The piece closes a folding drone arm from below, encloses the motor's lower half and is a landing leg. Measure from the hinge axis at ground level, +x toward the rotor, in mm.
- Upper half, joining at z 15.8: arm 6 wide, knuckle 9.5 with 7.4 bore, pod 8.4 at x 17. On the pod's outer side a barb reaches radius 4.68 over ±19°, top z 18.1. A 1.4 dowel, 2 long, comes down at (8.8, −1.1).
- Motor: 6 across, held by a press fit in the upper half, lower end z 7.35. Two 0.5 leads leave below it for the hinge.
- Body: 4.4 pivot post, floor at z 12.1. The open stop is at 225°, radius 4.95 to 6; stowed, after 113°, the arm's flank stops. The open arm is lowered past a sprung nose at 180° that reaches in to radius 4.2.

Loads at the rotor axis: 10 N, up on the foot or sideways. We need 800,000 a year.

The latch sets the most delicate shape. Two legs, 6.1 long and 1.0 thick, carry a band over the barb. Passing it bends them by 0.33, a strain of 1.5 × 1.0 × 0.33 / 6.1² = 1.3%, which ABS stands. The cup's wall is left out behind the legs to let them spring.

Injection moulding in ABS, parted at z 15.8, gives the loop and the channel in one piece; a blade in the tool forms the gap between the legs.

The cup leaves 0.3 under the motor and ends in a 2.2 foot, where 10 N is only about 3 MPa. A duct on the hinge side brings the leads up to the channel. The knuckle's floor is a 1.1 thick bearing, bored 4.6 for the post. Its grooves run the full height, so the open arm can drop past the nose. A flange of radius 5.9 meets the open stop. The dowel presses into a hexagon 1.3 across flats.

The model, in CadQuery:

```python
"""Arm cover."""

import math
import cadquery as cq

ARM_LENGTH = 17                # hinge to rotor
FOLD = 113                     # degrees, anticlockwise, from open to stowed
WALL = 0.95                    # a little over the least that fills in ABS
DRAFT = 1
LEAN = math.tan(math.radians(DRAFT))
PLAY = 0.1
LEAD_IN = 0.3
ROOT_R = 0.25
SKIRT_BOTTOM = 12.1
KNUCKLE_D, KNUCKLE_BORE = 9.5, 7.4
BEARING_LAND = 1.1             # the floor of the knuckle, which turns on the post
ARM_BOTTOM, ARM_SEAM, ARM_TOP = SKIRT_BOTTOM + PLAY, 15.8, 18.6
POST_BORE = 4.6
FLANGE_R = 5.9
FLANGE_BOTTOM = 12.6
FLANGE_TO = 332
STOP_ANGLE = 225
GROOVE_DEPTH, GROOVE_ANGLE, GROOVE_ROOT_R = 0.35, 120, 0.3               # the vee, before its root is rounded; wide, so that the nose rides out of it dry
ARM_WIDTH, ARM_WALL = 6, 1.05
POD_D, POD_TOP = 8.4, 23.4
CUP_BOTTOM, CUP_BOTTOM_D, CUP_CONE = 3, 5, 6.4
FOOT_D = 2.2
DUCT_WIDTH, DUCT_REACH, DUCT_BOTTOM = 3.5, 5.7, 5.3
LOOP_R, LOOP_BAND, LOOP_CORNER = 4.35, 1, 0.8
LOOP_TOP, LOOP_ROOT, LOOP_FOOT = 19.3, 12.2, 10.9
LOOP_GAP, LOOP_SPAN = 25, 39   # half angles of its opening and of its legs
DOWEL_AT = (8.8, -1.1)
DOWEL_D = 1.4
DOWEL_GRIP = 1.3
DOWEL_BOSS = 3.3
DOWEL_VENT = 0.7
MOTOR_D = 6
MOTOR_LENGTH = 15
MOTOR_TOP = POD_TOP - ARM_WALL
MOTOR_BOTTOM = MOTOR_TOP - MOTOR_LENGTH
MOTOR_ROOM, MOTOR_END_ROOM = 6.2, 0.3


def polar(radius, degrees):
    return radius * math.cos(math.radians(degrees)), radius * math.sin(math.radians(degrees))


def oblong(x0, x1, y0, y1):
    return [(x0, y0), (x1, y0), (x1, y1), (x0, y1)]


def prism(points, z0, z1, angle=DRAFT):
    """The outline at z0, drawn out to z1 and narrowing by the draft angle."""
    return cq.Workplane("XY", origin=(0, 0, z0)).polyline(points).close().extrude(z1 - z0, taper=angle)


def spun(profile, start=0, end=360):
    """A profile of (radius, z) revolved about z."""
    part = cq.Workplane("XZ").polyline(profile).close().revolve(end - start, (0, 0, 0), (0, 1, 0))
    return part.rotate((0, 0, 0), (0, 0, 1), start)


def pin(d, z0, z1, angle=DRAFT):
    """A round of diameter d at z0 that narrows toward z1."""
    return spun([(0, z0), (d / 2, z0), (d / 2 - abs(z1 - z0) * math.tan(math.radians(angle)), z1), (0, z1)])


def vee(angle, radius, length):
    """A vee that opens toward +x; its point is rounded about the origin."""
    x = -radius / math.sin(math.radians(angle / 2))
    dx, dy = polar(length, angle / 2)
    return cq.Sketch().polygon([(x, 0), (x + dx, -dy), (x + dx, dy), (x, 0)]).vertices("<X").fillet(radius).reset()


def seat_radius(round_r):
    """From the hinge's axis to the centre of a round that lies in a groove."""
    return KNUCKLE_D / 2 - GROOVE_DEPTH + round_r / math.sin(math.radians(GROOVE_ANGLE / 2))


POD = (ARM_LENGTH, 0, 0)


def beam(z1):
    return prism(oblong(0, ARM_LENGTH, -ARM_WIDTH / 2, ARM_WIDTH / 2), ARM_SEAM, z1)


def flange(z1):
    """One half's part of the flange that meets the open stop, from the seam to z1."""
    inner = KNUCKLE_BORE / 2 + LEAD_IN
    return spun([(inner, ARM_SEAM), (FLANGE_R, ARM_SEAM), (FLANGE_R - abs(z1 - ARM_SEAM) * LEAN, z1), (inner, z1)], STOP_ANGLE + 0.5, FLANGE_TO)


def post_bore():
    """The bearing in the knuckle's floor, with a lead-in for the post."""
    r, top = POST_BORE / 2, ARM_BOTTOM + BEARING_LAND
    return spun([(0, ARM_BOTTOM), (r + LEAD_IN, ARM_BOTTOM), (r, ARM_BOTTOM + LEAD_IN), (r, top), (0, top)])


def detent_grooves():
    """One groove faces the body's sprung nose when the arm is open, the other when it is stowed."""
    groove = (
        cq.Workplane("XY", origin=(0, 0, ARM_BOTTOM))
        .placeSketch(vee(GROOVE_ANGLE, GROOVE_ROOT_R, 3 * GROOVE_DEPTH))
        .extrude(ARM_TOP - ARM_BOTTOM)
        .translate((seat_radius(GROOVE_ROOT_R), 0, 0))
    )
    return groove.rotate((0, 0, 0), (0, 0, 1), 180 - FOLD).union(groove.rotate((0, 0, 0), (0, 0, 1), 180))


def wedge(start, end, z0, z1, reach=POD_D):
    """A sector about the pod's axis between two angles, drafted from z0 to z1."""
    return prism([(0, 0), polar(reach, start), polar(reach, end)], z0, z1)


def cover_room():
    """The knuckle's hollow, the channel, the duct and the motor's cup in the lower half."""
    half, duct, floor, ledge = ARM_WIDTH / 2 - ARM_WALL, DUCT_WIDTH / 2 - ARM_WALL, ARM_BOTTOM + BEARING_LAND, MOTOR_BOTTOM - MOTOR_END_ROOM
    motor = spun([(0, ARM_SEAM), (MOTOR_ROOM / 2 + 2.5 * PLAY, ARM_SEAM), (MOTOR_ROOM / 2 + PLAY, ARM_SEAM - LEAD_IN), (MOTOR_ROOM / 2, ledge),
                  (MOTOR_D / 2 - 0.4, ledge),
                  (MOTOR_D / 2 - 0.45, CUP_CONE - LEAD_IN), (CUP_BOTTOM_D / 2 - 0.7, CUP_BOTTOM + ARM_WALL), (0, CUP_BOTTOM + ARM_WALL)])
    return (
        pin(KNUCKLE_BORE, ARM_SEAM, floor)
        .union(prism(oblong(0, ARM_LENGTH, -half, half), ARM_SEAM, floor))
        .cut(pin(POD_D + PLAY, ARM_SEAM, floor, -DRAFT).translate(POD))
        .union(motor.translate(POD))
        .union(prism(oblong(ARM_WALL - DUCT_REACH, 0, -duct - PLAY, duct + PLAY), ARM_SEAM, DUCT_BOTTOM + ARM_WALL, 0.8 * DRAFT).translate(POD))
    )


def loop_reliefs():
    """The cup's wall is left out behind the latch loop's legs, so that they can spring; their roots are rounded."""
    behind = pin(2 * LOOP_R, ARM_SEAM, LOOP_ROOT).faces("<Z").edges().fillet(WALL / 2)
    relief = wedge(LOOP_GAP - 2, LOOP_SPAN + 2, ARM_SEAM, LOOP_ROOT).intersect(behind)
    return relief.union(relief.mirror("XZ"))


def loop_gap():
    """The opening of the latch loop, which takes the barb."""
    return wedge(-LOOP_GAP, LOOP_GAP, LOOP_FOOT - 1, LOOP_TOP - LOOP_BAND)


def latch_loop():
    """Two legs and a band on the cup, which snap over the barb on the pod's outer side; the legs bend by 1.3 per cent as it passes."""
    inner, outer = MOTOR_D / 2 + 0.6, LOOP_R + WALL + PLAY / 2
    ring = spun([(inner, LOOP_FOOT - 0.4), (outer - PLAY, LOOP_ROOT - LEAD_IN), (outer, ARM_SEAM), (outer - PLAY / 2, LOOP_TOP), (LOOP_R + LEAD_IN, LOOP_TOP),
                 (LOOP_R, LOOP_TOP - LEAD_IN), (LOOP_R, ARM_SEAM), (inner, ARM_SEAM)], -90, 90)
    return (
        wedge(-LOOP_SPAN, LOOP_SPAN, ARM_SEAM, LOOP_TOP)
        .faces(">Z").edges("not |Y").fillet(LOOP_CORNER)
        .union(wedge(-LOOP_SPAN, LOOP_SPAN, ARM_SEAM, LOOP_FOOT - 1))
        .intersect(ring)
        .cut(loop_gap())
    )


def dowel_socket():
    """A hexagon whose flats the dowel crushes, with a lead-in and a vent through the floor."""
    floor = ARM_BOTTOM + BEARING_LAND
    corner_r = DOWEL_GRIP / 2 / math.cos(math.radians(30))
    return (
        cq.Workplane("XY", origin=(0, 0, floor))
        .polyline([polar(corner_r, 60 * i) for i in range(6)]).close()
        .extrude(ARM_SEAM - floor)
        .union(spun([(0, ARM_SEAM), (DOWEL_D / 2 + 0.2, ARM_SEAM), (DOWEL_D / 2 - 0.2, ARM_SEAM - 2 * LEAD_IN), (0, ARM_SEAM - 2 * LEAD_IN)]))
        .union(pin(DOWEL_VENT, floor, ARM_BOTTOM))
    )


def make_arm_cover():
    r, floor = POD_D / 2, ARM_BOTTOM + BEARING_LAND
    cup = spun([(0, ARM_SEAM), (r, ARM_SEAM), (r - (ARM_SEAM - CUP_CONE) * LEAN, CUP_CONE), (CUP_BOTTOM_D / 2 + 0.15, CUP_BOTTOM), (FOOT_D / 2, CUP_BOTTOM),
                (FOOT_D / 2 - CUP_BOTTOM * LEAN, 0), (0, 0)])
    cup = cup.faces("<Z").edges("%CIRCLE").fillet(0.8)
    cup = cup.edges("%CIRCLE").filter(lambda e: abs(e.Center().z - CUP_BOTTOM) < 0.01 and e.radius() > FOOT_D).fillet(0.5)
    cup = cup.edges("%CIRCLE").filter(lambda e: abs(e.radius() - FOOT_D / 2) < 0.01).fillet(ROOT_R)
    duct = (
        prism(oblong(-DUCT_REACH, -MOTOR_D / 3, -DUCT_WIDTH / 2, DUCT_WIDTH / 2), ARM_BOTTOM, DUCT_BOTTOM)
        .faces("<X").edges("not >Z").fillet(0.6)
    )
    dowel_at = (*DOWEL_AT, 0)
    return (
        pin(KNUCKLE_D, ARM_SEAM, ARM_BOTTOM)
        .union(beam(ARM_BOTTOM))
        .union(flange(FLANGE_BOTTOM))
        .union(cup.translate(POD))
        .union(duct.translate(POD))
        .union(latch_loop().translate(POD))
        .cut(cover_room())
        .cut(loop_reliefs().translate(POD))
        .cut(post_bore())
        .cut(detent_grooves())
        .union(pin(DOWEL_BOSS, ARM_SEAM, floor, -DRAFT).translate(dowel_at))
        .cut(dowel_socket().translate(dowel_at))
    )


result = make_arm_cover()
```
